We need the upper frame of a hand badge press. Take x rearward from the front post's axis and z up from the head's underside.

- Posts, 13 mm, at x = 0 and 103: they enter 22 mm, tapering to 12.6, then a 9 mm end runs to z = 26, where a 14.5 mm screw collar tightens.
- Ram, 12.9 mm, at x = 57: slides 20 mm. Its 28 × 21 mm head must land at z = 32.7.
- Rod, 7 mm, at x = 72, inside a 10.5 mm spring standing at z = 5.
- Lever, 21 mm wide (22.4 at its pin), on a 10 mm pin at x = 71, z = 76.5, whose 12 mm heads sit 39.2 mm apart. Raised, it stops 10.5 mm behind the pin and 16.5 above; lowered, 9.5 behind and 10 to 18 below.

The pin pulls up with 2.3 kN. Fingers need a fixed grip below the palm, at x = -89. Yearly: 30,000.

The pull at the pin has to reach two posts, so I make one ABS moulding: a 31 mm high beam on the posts, with a tower of two cheeks round the lever. The beam is cored from below. The slot between the cheeks opens upward, and two slides form the pin's holes.

Solid cheeks would be thick and sink, so they are thinned inside. Four ribs on each, 4.2 mm thick at the foot and at 6 mm pitch, carry the pin and leave a 22 mm gap that guides the ram head's flats. The slot's rear wall stops the lever both ways, on a pad below and the plain wall above, with a rib behind it.

An 18 mm collar rises to z = 32.7. It stops the ram and gives its bore about 32 mm of length. That bore is cored small, then reamed to 13 mm parallel to the posts. The grip runs forward to x = -103, with four finger scallops at 15 mm pitch.

CAD program (CadQuery, mm):

```python
"""Head."""

from math import copysign, radians, sin, tan
import cadquery as cq

DRAFT = 0.6
WALL, THIN_WALL, THICK_WALL, RIB, LOAD_RIB = 3.5, 2.5, 4.2, 2.2, 3.4
EDGE_R, RIM_R = 2, 1
WASHER_T = 1.6
SCREW_WELL_D, SCREW_WELL = 15, 5
PIN_FIT = 0.03
KNURL_L = 4
SNUG_FIT = 0.1
RUN_FIT = 0.25
DIE_X = 57
REAR_X = 103  # clear of the swinging dies
POSTS = [(0, 0), (REAR_X, 0)]
POST_D = 13
TENON_D = 9  # the posts are pressed in, and their tenons reach right through base and head: the screws tighten on steel
BASE_H = 17
POST_BOSS = 18
TABLE_T = 7
TABLE_Z = BASE_H + TABLE_T
RING_FLOOR = 28.5
CRIMP_TRAVEL = 4
UPPER_Z = 60.5
UPPER_H = 19
MODE_GAP = 8
PLATE_T = 7
PLATE_Z = UPPER_Z + UPPER_H + MODE_GAP
WASHER_SEAT = 1
HEAD_Z, BEAM_H, BEAM_W, BEAM_FRONT, BEAM_R, BEAM_BLEND, HEAD_REAR = 103, 31, 30, -8, 4, 2.4, 114.5
TOWER_FRONT, TOWER_REAR, TOWER_W, TOWER_H, TOWER_R = 38, 95, 41, 93.5, 26
SLOT_W, CHEEK_R, TOWER_CORNER_R, TOWER_FOOT_R = 22, 3, 3.5, 3
ROOM_W, CHEEK_RIBS, CHEEK_RIB_PITCH = 29.4, range(-2, 2), 6  # the cheeks are thinned to a wall, with ribs that carry the pivot and guide the ram
GRIP_TIP, GRIP_W, GRIP_Z, GRIP_WALL = -103, 22, 10.5, 3
SCALLOP_START, SCALLOP_PITCH, SCALLOP_DEPTH, SCALLOPS = -95, 15, 2.5, 4
THROAT_START, THROAT_END = -22, -10.5
HEAD_SOCKET, BACK_CELL_W = 22, 31.2
PIVOT_X, PIVOT_H, PIVOT_D, PIVOT_SPAN = 71, 76.5, 10, 39
PIVOT_Z = HEAD_Z + PIVOT_H
PIVOT_SEAT = 12.5
PIVOT_HOLE = PIVOT_D - PIN_FIT  # the pin is tight in both cheeks and knurled into the far one, so that only the lever turns
STOP_X = 10.5
STOP_Z = 16.5
TAIL_X = 9.5
TAIL_PAD_W, TAIL_PAD_TOP = 19, PIVOT_H - 10
ROLLER_D = 30
ROLLER_ARM, ROLLER_DIP = 25, 6.5
ROLLER_DROP = ROLLER_ARM * sin(radians(ROLLER_DIP))
RAM_BORE = 13
HEADED_R = 0.6
RAM_HEAD_H = 6
RAM_Z = PLATE_Z + PLATE_T - WASHER_SEAT + WASHER_T
RAM_L = PIVOT_Z - ROLLER_DROP - ROLLER_D / 2 - RAM_Z
ROD_X = 15
ROD_D = 7
POCKET_D = 11.8
POCKET_Z = 5
STROKE = UPPER_Z - TABLE_Z - RING_FLOOR + MODE_GAP + CRIMP_TRAVEL  # a badge is closed 2 mm earlier; the rest stretches the frame
COLLAR_H = RAM_Z + RAM_L - RAM_HEAD_H - STROKE - HEAD_Z  # the ram's head ends the stroke on this collar


def lean(height):
    return height * tan(radians(DRAFT))


def stud(d, z0, z1, at=((0, 0),)):
    """A drafted round boss or hole, d across at z0 and narrowing toward z1."""
    height, axis = abs(z1 - z0), cq.Vector(0, 0, z1 - z0)
    cones = [cq.Solid.makeCone(d / 2, d / 2 - lean(height), height, cq.Vector(x, y, z0), axis) for x, y in at]
    return cq.Workplane(obj=cq.Compound.makeCompound(cones))


def shank(d, z0, z1, at=((0, 0),)):
    return cq.Workplane(origin=(0, 0, z0)).pushPoints(at).circle(d / 2).extrude(z1 - z0)


def press_seat(d, z0, z1, at=((0, 0),)):
    """A steel end or its moulded seat: drafted from d at z0, and parallel next to z1, where the knurl grips."""
    knurl_from = z1 - copysign(KNURL_L, z1 - z0)
    return stud(d, z0, knurl_from, at).union(shank(d - 2 * lean(abs(knurl_from - z0)), knurl_from, z1, at))


def rib(t, z0, z1, start, end):
    """A drafted rib or groove from start to end, t thick at z0 and narrowing toward z1."""
    run, tip = cq.Vector(*end) - cq.Vector(*start), t / 2 - lean(abs(z1 - z0))
    section = cq.Workplane(cq.Plane((*start, 0), (-run.y, run.x, 0), run))
    return section.polyline([(-t / 2, z0), (t / 2, z0), (tip, z1), (-tip, z1)]).close().extrude(run.Length)


def span(sketch, x0, x1, width, mode="a"):
    """A rectangle from x0 to x1, centred on the x axis."""
    return sketch.push([((x0 + x1) / 2, 0)]).rect(x1 - x0, width, mode=mode).reset()


def pockets(cells, depth):
    """Drafted pockets between ribs; a cell too small for the mould's steel stays full."""
    return cq.Workplane().newObject([f for f in cells.clean() if f.Area() > 8]).extrude(depth, taper=DRAFT)


def round_corners(sketch, corners):
    for x, y, radius in corners:
        sketch.vertices(cq.selectors.NearestToPointSelector((x, y, 0))).fillet(radius).reset()


def tower_block():
    """The tower and the block behind it."""
    corners = [(HEAD_REAR - lean(BEAM_H), BEAM_H, TOWER_CORNER_R), (TOWER_REAR, BEAM_H, TOWER_FOOT_R),
               (TOWER_REAR - lean(TOWER_H - BEAM_H), TOWER_H, TOWER_CORNER_R), (TOWER_FRONT + lean(TOWER_H), TOWER_H, TOWER_R)]
    side = cq.Sketch().polygon([(TOWER_FRONT, 0), (HEAD_REAR, 0), *[c[:2] for c in corners], (TOWER_FRONT, 0)])
    round_corners(side, corners)
    return (
        cq.Workplane("XZ").placeSketch(side).extrude(TOWER_W, both=True)
        .intersect(rib(TOWER_W, 0, TOWER_H + 1, (0, 0), (HEAD_REAR + 1, 0)))
        .faces("<Y or >Y").edges("not <Z").fillet(CHEEK_R)
    )


def grip_relief():
    """The room for the fingers under the grip."""
    cusps = [(SCALLOP_START + k * SCALLOP_PITCH, GRIP_Z) for k in range(SCALLOPS + 1)]
    relief = cq.Workplane("XZ").moveTo(*cusps[0])
    for a, b in zip(cusps, cusps[1:]):
        relief = relief.threePointArc(((a[0] + b[0]) / 2, GRIP_Z + SCALLOP_DEPTH), b)
    return (
        relief.lineTo(THROAT_START, GRIP_Z)
        .tangentArcPoint((THROAT_END, 0), relative=False)
        .lineTo(2 * GRIP_TIP, 0).lineTo(2 * GRIP_TIP, GRIP_Z).close()
        .extrude(2 * TOWER_W, both=True)
    )


def flared_room(x0, x1, width, height):
    """A room on the beam, from x0 to x1 at its floor and widening upward."""
    return (
        cq.Workplane(origin=((x0 + x1) / 2, 0, BEAM_H)).rect(x1 - x0, width)
        .workplane(offset=height).rect(x1 - x0 + 2 * lean(height), width + 2 * lean(height))
        .loft()
    )


def lever_slot():
    """The room between the ribbed cheeks; its rear end stops the lever both ways."""
    rear, top = PIVOT_X + STOP_X - lean(PIVOT_H + STOP_Z - BEAM_H), TOWER_H + 1
    slot = flared_room(TOWER_FRONT + 1, rear, ROOM_W, top - BEAM_H).edges("|X and <Z").fillet(RIM_R)
    for x in (PIVOT_X + k * CHEEK_RIB_PITCH for k in CHEEK_RIBS):
        slot = slot.cut(rib(THICK_WALL, BEAM_H, top, (x, -TOWER_W), (x, TOWER_W)))
    slot = slot.cut(rib(2 * GRIP_WALL, BEAM_H, top, (TOWER_FRONT, -TOWER_W), (TOWER_FRONT, TOWER_W)))
    slot = slot.union(flared_room(TOWER_FRONT - WALL, rear, SLOT_W, top - BEAM_H))
    pad_front = PIVOT_X + TAIL_X - lean(PIVOT_H - BEAM_H)
    tail_pad = (
        cq.Workplane(origin=((pad_front + TOWER_REAR) / 2, 0, BEAM_H))
        .rect(TOWER_REAR - pad_front, TAIL_PAD_W)
        .extrude(TAIL_PAD_TOP - BEAM_H, taper=DRAFT)
    )
    return slot.cut(tail_pad)


ram, rod, inner = (DIE_X, 0), (DIE_X + ROD_X, 0), TOWER_W - 2 * GRIP_WALL
bulkhead = PIVOT_X + STOP_X + RIB

# cored from below; the beam's walls and ribs run on under the cheeks
beam_cells = (
    cq.Sketch()
    .push([(GRIP_TIP / 2, 0)]).slot(-GRIP_TIP - GRIP_W, GRIP_W - 2 * GRIP_WALL)
    .push([(SCALLOP_START + k * SCALLOP_PITCH, 0) for k in range(SCALLOPS + 1)]).rect(RIB, GRIP_W, mode="s")
    .reset()
)
span(beam_cells, BEAM_FRONT, 0, GRIP_W, "s")
span(beam_cells, TOWER_FRONT + GRIP_WALL, bulkhead - GRIP_WALL, inner)
span(beam_cells, TOWER_FRONT, bulkhead, BEAM_W - 2 * lean(BEAM_H), "s")
span(beam_cells, BEAM_FRONT + GRIP_WALL, bulkhead - GRIP_WALL, BEAM_W - 2 * WALL)
beam_cells.push([(DIE_X / 2, side * (BEAM_W - WALL) / 6) for side in (1, -1)]).rect(DIE_X, LOAD_RIB, mode="s").reset()
span(beam_cells, DIE_X, bulkhead, THIN_WALL, "s")
span(beam_cells, TOWER_REAR, HEAD_REAR - GRIP_WALL, inner)
span(beam_cells, TOWER_FRONT, TOWER_FRONT + GRIP_WALL, inner, "s")
span(beam_cells, DIE_X - GRIP_WALL / 2, DIE_X + GRIP_WALL / 2, BEAM_W - WALL, "s")
beam_cells.push(POSTS).rect(GRIP_WALL, inner, mode="s")
beam_cells.push([ram, *POSTS]).circle(POST_BOSS / 2, mode="s")
beam_cells.push([rod]).circle(POCKET_D / 2 + GRIP_WALL, mode="s").reset()

# the tower is hollow behind the lever's stop
back_cell = span(cq.Sketch(), bulkhead, TOWER_REAR - GRIP_WALL, BACK_CELL_W).vertices().fillet(EDGE_R).reset()

plan = span(cq.Sketch(), BEAM_FRONT, TOWER_FRONT + WALL, BEAM_W).vertices("<X").fillet(BEAM_R).reset()
beam = (
    cq.Workplane().placeSketch(plan).extrude(BEAM_H, taper=DRAFT)
    .faces(">Z").edges("not >X").fillet(EDGE_R)
)
grip = (
    cq.Workplane(origin=((GRIP_TIP + GRIP_W) / 2, 0, 0))
    .slot2D(GRIP_W - GRIP_TIP, GRIP_W).extrude(BEAM_H, taper=DRAFT)
    .faces(">Z").edges().fillet(EDGE_R)
    .cut(grip_relief())
)

root = cq.selectors.BoxSelector((TOWER_FRONT, -BEAM_W / 2, 1), (TOWER_FRONT + 1, BEAM_W / 2, BEAM_H + 1))
head = (
    tower_block().union(beam)
    .edges(root).fillet(BEAM_BLEND)
    .union(grip)
    .cut(lever_slot())
    .cut(pockets(beam_cells, BEAM_H - WALL))
    .cut(pockets(back_cell, TOWER_H - THICK_WALL))
    .union(rib(THIN_WALL, TOWER_H - WALL, BEAM_H, (bulkhead - 1, 0), (TOWER_REAR - 1, 0)))  # backs both stops of the lever
    .cut(press_seat(POST_D - PIN_FIT, 0, HEAD_SOCKET, POSTS))
    .cut(stud(SCREW_WELL_D, BEAM_H + TOWER_FOOT_R, BEAM_H - SCREW_WELL, POSTS))
    .cut(stud(TENON_D + SNUG_FIT, HEAD_SOCKET, BEAM_H, POSTS))
    .union(stud(POST_BOSS, BEAM_H, COLLAR_H, [ram]))
    .copyWorkplane(cq.Workplane(origin=(*ram, COLLAR_H)))
    .cskHole(RAM_BORE, RAM_BORE + 2 * HEADED_R, 90, COLLAR_H)
    .cut(stud(POCKET_D, COLLAR_H, POCKET_Z, [rod]))
    .cut(stud(ROD_D + RUN_FIT + 2 * lean(POCKET_Z), POCKET_Z, 0, [rod]))
    .cut(cq.Workplane("XZ", origin=(PIVOT_X, 0, PIVOT_H)).circle(PIVOT_HOLE / 2).extrude(PIVOT_SPAN / 2, both=True))
)
for side in (1, -1):
    seat = cq.Workplane("XZ", origin=(PIVOT_X, side * PIVOT_SPAN / 2, PIVOT_H))
    head = head.cut(seat.circle(PIVOT_SEAT / 2).extrude(-side * WALL))

result = head
```
